An adapter is wanted between a bought 80 mm chuck and the spindle of a laser marker's rotary head. Distances count back from the chuck's rear face.

- Chuck: recess 55 H7 × 3.5 deep; three M6 threads, 12 deep, on a 66 circle. In the recess, M3 screw heads on a 22 circle stand 1.7 out of its floor.
- Spindle: a 16.98 nose from 27.5 to 4.5 back. Behind it is a 22 mm collar, 3 thick, whose front face takes the thrust.
- A 5 mm wide key stands 2 mm out of the nose.
- An M8 screw, put in through the chuck's 16 mm bore, draws the part on. Its 23 × 4 washer is laid in before the chuck is fitted, and must be centred and end level with the chuck's face.
- The fixed head begins 30 back; more than 30 mm to either side of the axis, it begins 20 back.
- Loads: 40 N m of bending, 2.3 N m of torque.
- Run-out at the jaws 0.15, of which the chuck uses 0.08.
- 600 a year.

Run-out comes first: bore and spigot are turned in one chucking, so they share an axis. The spigot is 54.99 × 3 mm, which keeps it off the recess floor. The fits still have play: up to 0.07 at the spigot, g7 in H7, and 0.02 at the nose. With the chuck's 0.08 the jaws can run out 0.17, which is 0.02 too much. So before the M6 screws are tightened, the part goes on a mandrel in its bore, and the chuck is tapped until a test bar in the jaws runs within 0.10. 6061-T6 bar is enough for the load and keeps the overhung mass down.

An 80 mm disc, 13 thick, backs the chuck. Three M6 screws enter from behind, their heads sunk 6.5 mm, with 6.5 left under them. A 46 mm neck, blended in with a 2 mm radius, runs back to 29. That gives the bore 23 mm of the nose to sit on and leaves 1 mm to the fixed head. The neck's end is opened to 24 mm, so it reaches over the collar.

In front, a 23.2 seat centres the washer 4 mm below the chuck's face. A 30 mm recess, 2 deep, clears the M3 heads. The keyway is broached through the bore, 2.3 deep.

The part in OpenSCAD (millimetres):

```openscad
// Chuck flange.

$fn = 180;

EDGE = 0.5;  // chamfer of outside edges, and lead-in of bores and shaft ends
CLEARANCE_M6 = 6.6;  // ISO 273 hole
COUNTERBORE_D = 10.5;  // for an M6 cap screw
COUNTERBORE_DEPTH = 6.5;
FLAT_AT = 35;  // the fixed head's front; like COLLAR_END and FLANGE_BACK, it counts forward from a point 65 behind the chuck's rear face
BEARING_BORE = 17;
COLLAR_END = 37.5;
NECK_GAP = 1;
KEY_W = 5;
KEY_HUB_DEPTH = 2.3;
WASHER_T = 4;
FLANGE_BACK = 52;
FLANGE_T = 13;
NECK_D = 46;
NECK_R = 2;
COLLAR_ROOM_D = 24;  // the neck reaches over the spindle's collar
SPIGOT_H = 3;
SPIGOT_PLAY = 0.01;  // g7 in the chuck's H7 recess
RECESS_D = 30;  // in the spigot, for the heads of the chuck's M3 screws
RECESS_DEPTH = 2;
WASHER_SEAT_D = 23.2;  // centres the end washer
CHUCK_D = 80;
REGISTER_D = 55;
MOUNT_CIRCLE = 66;
NECK_BACK = FLAT_AT + NECK_GAP;
CHUCK_BACK = FLANGE_BACK + FLANGE_T;
back = NECK_BACK - CHUCK_BACK;
eps = 0.01;

// A plain hole down from the origin.
module hole(d, depth) {
    translate([0, 0, -depth])
        cylinder(h = depth + eps, d = d);
}

// A 45 degree lead-in on a hole at the origin.
module mouth(d, size = EDGE) {
    translate([0, 0, -size])
        cylinder(h = size + eps, r1 = d / 2, r2 = d / 2 + size + eps);
}

// The two corners of a chamfered shaft end or shoulder whose metal lies toward way.
function step_up(radius, at, way) =
    let (end = [radius - EDGE, at], side = [radius, at + way * EDGE])
    way > 0 ? [end, side] : [side, end];

// (radius, z) from the neck's end to the spigot; z = 0 meets the chuck.
function flange_profile() =
    let (neck = NECK_D / 2, rim = CHUCK_D / 2, spigot = (REGISTER_D - SPIGOT_PLAY) / 2)
    [
        each step_up(neck, back, 1),
        for (a = [180:-5:90])
            [neck + NECK_R + NECK_R * cos(a), -FLANGE_T - NECK_R + NECK_R * sin(a)],
        each step_up(rim, -FLANGE_T, 1),
        each step_up(rim, 0, -1),
        [spigot, 0],
        each step_up(spigot, SPIGOT_H, -1)
    ];

difference() {
    rotate_extrude()
        polygon([[0, back], each flange_profile(), [0, SPIGOT_H]]);

    translate([0, 0, SPIGOT_H]) {
        hole(RECESS_D, RECESS_DEPTH);
        mouth(RECESS_D);
        hole(WASHER_SEAT_D, SPIGOT_H + WASHER_T);
    }
    translate([0, 0, SPIGOT_H - RECESS_DEPTH])
        mouth(WASHER_SEAT_D);

    translate([0, 0, back]) rotate([180, 0, 0]) {
        hole(COLLAR_ROOM_D, COLLAR_END - NECK_BACK);
        mouth(COLLAR_ROOM_D);
        hole(BEARING_BORE, -back);
        translate([0, 0, NECK_BACK - COLLAR_END])
            mouth(BEARING_BORE);
        translate([0, -KEY_W / 2, back])
            cube([BEARING_BORE / 2 + KEY_HUB_DEPTH, KEY_W, -back + eps]);
    }

    translate([0, 0, -FLANGE_T]) rotate([180, 0, 0])
        for (a = [0:120:240])
            rotate([0, 0, a]) translate([MOUNT_CIRCLE / 2, 0, 0]) {
                hole(CLEARANCE_M6, FLANGE_T + eps);
                hole(COUNTERBORE_D, COUNTERBORE_DEPTH);
            }
}
```
